- Carries a small high-speed blower inside an octagonal barrel and leads filtered air into it.
- Datum: the top face of the barrel tube below, on the barrel's axis.
- Outside: 70 mm across flats, 2 mm corners. A filter section lies on top; its pad is 30 × 42 mm.
- Four M4 clamping screws pass through at 28.5 mm radius, at 45°, 135° and so on. In the tube below, their bosses reach inward to 24.75 mm radius.
- Blower: 42 mm across, 38 mm long, 75 g, inlet eye 26 mm; three M2.5 threads, 4 mm deep, at 17.5 mm radius. It hangs with its inlet face up and turns at 45,000 rpm.
- Room below the datum: 49 mm for mount and blower together.
- Air 240 L/min, at room temperature. 300 needed yearly.

The filter pad is much larger than the blower's eye, so air needs a space in which to gather. I give the ring a cup: 43 mm bore, 8 mm deep, with the 26 mm eye in its floor and a countersunk edge that lets the air turn in smoothly.

The ring itself is 5 mm high and clamped by the barrel's screws. The cup hangs 6 mm below it, which with the blower's 38 makes 44 of the 49 mm. Its outside is 49 mm, 0.25 mm clear of the four bosses, so it centres the mount in the tube without extra pegs.

The floor is 3 mm thick. M2.5 × 6 screws put in from above then enter the blower by 3 mm and cannot bottom in its 4 mm threads.

Printed PA12 is adequate in cool air for a 75 g load, and printing forms ring and cup as one piece. The cup's lower rim is bevelled 0.8 mm to find its way between the bosses.

The model, in build123d:

```python
"""Fan mount. The second ring, with a cup that leads the air from the filter to the blower, which hangs under it. The datum, the top face of the barrel tube below, lies at z = -18"""

import math
from collections import namedtuple
from build123d import *

BARREL_W = 70
BARREL_EDGE = 2
SEAM = 0.5
CAP_TOP = 7
CAP_H = 15
RING_H = 5
CAP_Z = CAP_TOP - CAP_H
FILTER_Z, MOUNT_Z = CAP_Z - RING_H, CAP_Z - 2 * RING_H
TIE_SCREW_R = 28.5
CUP_D, CUP_BORE, CUP_FLOOR, MOTOR_Z = 49, 43, 3, -24  # the fan mount's cup, which also centres it between the barrel's ports
BLOWER_EYE = 26
BLOWER_SCREW_R = 17.5
PITCH = {2.5: 0.45, 3: 0.5, 4: 0.7, 5: 0.8, 6: 1, 8: 1.25, 16: 2}
TAP_DRILL = {2.5: 2.05, 3: 2.5, 4: 3.3, 5: 4.2, 6: 5, 8: 6.8, 16: 14}
CLEAR = {2.5: 2.9, 3: 3.4, 4: 4.5, 5: 5.5, 6: 6.6, 8: 9}
LEAD_IN, DRILL_POINT = 0.3, 0.3  # chamfer of a bore; height of a 118 degree point, in diameters
Z = Vector(0, 0, 1)


def polar(r, degrees):
    return r * math.cos(math.radians(degrees)), r * math.sin(math.radians(degrees))


def chain(steps):
    """A face from arcs (start, middle, end) and points, with straight lines between them."""
    edges = []
    for step, after in zip(steps, steps[1:] + steps[:1]):
        if len(step) == 3 and (step[0] - step[2]).length > 1e-6:
            edges.append(Edge.make_three_point_arc(*step))
        if (step[-1] - after[0]).length > 1e-6:
            edges.append(Edge.make_line(step[-1], after[0]))
    face = Face(Wire(edges))
    return face if face.normal_at().Z > 0 else -face


def outline(*corners):
    """A face through corners (x, y) or (x, y, radius)."""
    points, steps = [Vector(c[0], c[1]) for c in corners], []
    for k, corner in enumerate(corners):
        here = points[k]
        if len(corner) == 2 or not corner[2]:
            steps.append((here,))
            continue
        back, ahead = (points[k - 1] - here).normalized(), (points[(k + 1) % len(points)] - here).normalized()
        half = math.radians(back.get_angle(ahead)) / 2
        leg, bulge = corner[2] / math.tan(half), corner[2] / math.sin(half) - corner[2]
        steps.append((here + back * leg, here + (back + ahead).normalized() * bulge, here + ahead * leg))
    return chain(steps)


def octagon(width=BARREL_W, edge=BARREL_EDGE):
    return outline(*[(*polar(width / 2 / math.cos(math.pi / 8), 22.5 + 45 * k), edge) for k in range(8)])


def turned(*corners, mode=Mode.ADD):
    """Revolves the half section (radius, z[, fillet]) about Z."""
    revolve(Plane.XZ * outline(*corners), Axis.Z, mode=mode)


Bore = namedtuple("Bore", "kind at along d depth through sink", defaults=(False, None))  # kind: drill, ream, tap or flat; sink: the countersink's diameter


def drilled_depth(hole):
    """How far the drill's full diameter goes in a blind hole."""
    return hole.depth + {"tap": 2 * PITCH.get(hole.d, 0), "ream": 1}.get(hole.kind, 0)


def core_size(hole):
    return TAP_DRILL[hole.d] if hole.kind == "tap" else round(hole.d - 0.2, 1) if hole.kind == "ream" and hole.d <= 13 else hole.d - 0.5 if hole.kind == "ream" else hole.d


def sink_size(hole):
    """Tapped and reamed holes have a lead-in, unless they give their own."""
    return hole.sink if hole.sink is not None else round(hole.d + 2 * LEAD_IN, 1) if hole.kind in ("tap", "ream") else 0


def bore(holes):
    for hole in holes:
        r, core, deep, sink = hole.d / 2, core_size(hole) / 2, drilled_depth(hole), sink_size(hole) / 2
        mouth = [(sink, 0), (r, sink - r)] if sink else [(r, 0)]
        if hole.through or hole.kind == "flat":
            end = [(r, hole.depth), (0, hole.depth)]
        else:
            end = [*([(r, hole.depth), (core, hole.depth)] if core < r else []), (core, deep), (0, deep + 2 * core * DRILL_POINT)]
        place = Plane(hole.at, z_dir=hole.along)
        revolve(place * (Plane.XZ * outline((0, 0), *mouth, *end)), Axis(hole.at, hole.along), mode=Mode.SUBTRACT)


PORTS = [polar(TIE_SCREW_R, 45 + 90 * k) for k in range(4)]


def barrel_ring(z):
    """One of the two rings under the cap, with its seams and the tie screws' holes."""
    with BuildPart() as ring:
        extrude(Plane.XY.offset(z) * octagon(), RING_H, dir=Z)
        chamfer(ring.faces().filter_by(Axis.Z).edges(), SEAM)
        bore([Bore("drill", (x, y, z), Z, CLEAR[4], RING_H, True) for x, y in PORTS])
    return ring.part


BLOWER_SCREWS = [polar(BLOWER_SCREW_R, a) for a in (90, 210, 330)]

ring, floor = barrel_ring(MOUNT_Z), MOTOR_Z + CUP_FLOOR
with BuildPart() as mount:
    add(ring)
    turned((0, MOTOR_Z), (CUP_D / 2 - 0.8, MOTOR_Z), (CUP_D / 2, MOTOR_Z + 0.8), (CUP_D / 2, MOUNT_Z), (0, MOUNT_Z))
    bore([Bore("flat", (0, 0, FILTER_Z), -Z, CUP_BORE, FILTER_Z - floor), Bore("drill", (0, 0, floor), -Z, BLOWER_EYE, CUP_FLOOR, True, BLOWER_EYE + 3),
          *[Bore("drill", (x, y, floor), -Z, CLEAR[2.5], CUP_FLOOR, True) for x, y in BLOWER_SCREWS]])

result = mount.part
```
